Fingers must be kept out of the place where a slow, strong pinion meets a toothed sector on a welding positioner. Measure from the pinion's axis on the side plate's inner face: z away from the plate, y towards the sector's axis, which is 270 mm off. The pinion is 60 mm over its teeth, from z 13.5 to 40.5, and can shift 2.5 mm when its mesh is set. The sector's teeth reach 246 mm from its own axis, from z 14.5 to 39.5. Beyond the sector, a cradle's corners sweep up to 208 mm from that same axis. The plate offers M5 threads at x ±50, y 0. Expect grease, spatter and the odd knock, but no working load. The yearly need is 400.

This is a small hood of 2 mm DC01, laser cut and bent, screwed to the plate by two feet.

Its side and end walls stand 36 mm from the pinion's axis, 6 mm clear of the teeth, so setting the mesh doesn't bring them into contact. The inside is 44 mm high, 3.5 mm above the pinion's face.

The side walls stop at y 22. The sector's tips pass there at about y 27, so the gap is under 5 mm, too small for a finger. The top runs on to y 50 and covers the sector's flank where the teeth go in. That is 220 mm from the sector's axis, which leaves 12 mm to the cradle's corners.

One way in lies behind the sector, where the guard doesn't reach. Between the sector and the plate there are 14.5 mm, and past the ends of the side walls a finger would fit in there and reach the mesh, some 20 mm further on. So I ask the side plate's designer for a fence there: 10 x 3 flat bar on edge, bent to a U and welded to the plate, with its legs' inner faces at x ±36 from y 24 to y 50, and its crosspiece at y 50. It stands 10 mm high, which leaves 4.5 mm to the sector, too small for a finger. The guard's walls and feet end 2 mm short of the legs, so the fence is welded along its outside only, and the guard goes straight on to the plate. Without the fence the guard doesn't keep fingers out, so the positioner mustn't run until the plate has it.

The corners between the walls are left open, so one blank folds up without welding.

The part in OpenSCAD (millimetres):

```openscad
// Pinion guard. Its origin lies on the pinion's axis, at the side plate; Y points to the sector's axis.

$fn = 96;
eps = 0.01;

CLEAR_5 = 5.5;
SHEET_T = 2;
SHEET_R = 2;
PINION_GUARD_R = 36;
PINION_GUARD_H = 44;
PINION_GUARD_FOOT = 58;
PINION_GUARD_WALL = 22;
PINION_GUARD_FACE = 50;
PINION_GUARD_SCREWS = [[-50, 0], [50, 0]];

function xy(p) = [p.x, p.y];
function way(a, b) = (b - a) / norm(b - a);
function left(a, b) = let (w = way(a, b)) [-w.y, w.x];

// A square corner's arc, from the side of a to the side of b.
function arc(corner, a, b, r) =
    [for (k = [0 : $fn / 4])
        let (t = 360 * k / $fn)
        corner + r * (a * (1 - sin(t)) + b * (1 - cos(t)))];

// A profile through [x, y] corners; a third number rounds that square corner.
module outline(points) {
    n = len(points);
    polygon([
        for (k = [0 : n - 1])
            let (
                here = xy(points[k]),
                before = xy(points[(k + n - 1) % n]),
                after = xy(points[(k + 1) % n])
            )
            each len(points[k]) > 2
                ? arc(here, way(here, before), way(here, after), points[k][2])
                : [here]
    ]);
}

// The section of a sheet with square bends that lies to the left of the points, with that inner radius.
module folded(points, thickness, radius) {
    last = len(points) - 1;
    lefts = [for (k = [0 : last - 1]) left(points[k], points[k + 1])];
    near = [
        points[0],
        for (k = [1 : last - 1])
            let (inward = cross(lefts[k - 1], lefts[k]) > 0)
            [points[k].x, points[k].y, radius + (inward ? thickness : 0)],
        points[last]
    ];
    far = [
        points[last] + lefts[last - 1] * thickness,
        for (k = [last - 1 : -1 : 1])
            let (
                inward = cross(lefts[k - 1], lefts[k]) > 0,
                mitre = points[k] + (lefts[k - 1] + lefts[k]) * thickness
            )
            [mitre.x, mitre.y, radius + (inward ? 0 : thickness)],
        points[0] + lefts[0] * thickness
    ];
    outline(concat(near, far));
}

bend = SHEET_T + SHEET_R;
half = [[PINION_GUARD_R, PINION_GUARD_H], [PINION_GUARD_R, 0], [PINION_GUARD_FOOT, 0]];

difference() {
    union() {
        translate([0, PINION_GUARD_WALL, 0])
            rotate([90, 0, 0])
                linear_extrude(height = PINION_GUARD_WALL + PINION_GUARD_R - bend)
                    folded([for (k = [2 : -1 : 0]) [-half[k].x, half[k].y], each half], SHEET_T, SHEET_R);
        rotate([90, 0, 90])
            linear_extrude(height = 2 * (PINION_GUARD_R - bend), center = true)
                folded([
                    [-PINION_GUARD_R, bend],
                    [-PINION_GUARD_R, PINION_GUARD_H],
                    [PINION_GUARD_FACE, PINION_GUARD_H]
                ], SHEET_T, SHEET_R);
    }
    for (p = PINION_GUARD_SCREWS)
        translate([p.x, p.y, -eps])
            cylinder(d = CLEAR_5, h = SHEET_T + 2 * eps);
}
```
